In the compression valve of a shock absorber, a ported plate has a moving cover on each face. One opens on hard hits, the other lets oil return. Design one part for both places: 3,000 a year.

On each face it must close four 1.5 mm holes on a 9 mm circle. Between them, on the same circle, lie the four that the other cover closes; oil enters these through channels in the face, 2 mm wide and 0.9 mm deep, which run out to the plate's rim, so the cover may lie across them. It slides on a 6.5 mm hub and lifts 0.7 mm to a shoulder. The valve sits in a 13.4 mm bore, and oil must get past the cover's rim.

A coil spring holds it shut: at the hard-hit side 11.2 mm outside, 9.4 mm inside, 10 N; at the return side 8.5 mm outside, 7.8 mm inside, 0.3 N. Up to 50 bar can press it on the holes. It must seal under the weak spring too, and follow quick reversals in oil.

With only 0.3 N to shut it, the cover has to be light and flat. A plain ring of 0.3 mm spring-steel strip is both; it is laser cut, then tumbled so that no burr props it open.

The holes reach from 7.5 to 10.5 mm diameter. An outside of 11.6 mm overlaps them by 0.55 mm and gives the larger spring, 11.2 mm outside, a full seat. It leaves 0.9 mm to the bore all round for the oil.

The hole is 6.8 mm on the 6.5 mm hub, loose enough for a laser-cut edge to slide. Pushed fully to one side, the ring still covers each hole by 0.2 mm at its inner edge.

Strength does not decide the thickness: 50 bar over a 1.5 mm hole gives 1.24 × 5 × (0.75 / 0.3)² = 39 MPa. Both faces are alike, so it can't be fitted the wrong way up.

CAD program (CadQuery, mm):

```python
"""Valve washer."""

import cadquery as cq

CUT_PLAY = 0.3
DISC_D = 11.6
DISC_T = 0.3
DISC_GUIDE = 6.5

d = DISC_D
hole_d = DISC_GUIDE + CUT_PLAY
h = DISC_T

result = cq.Workplane("XY").circle(d / 2).circle(hole_d / 2).extrude(h)
```
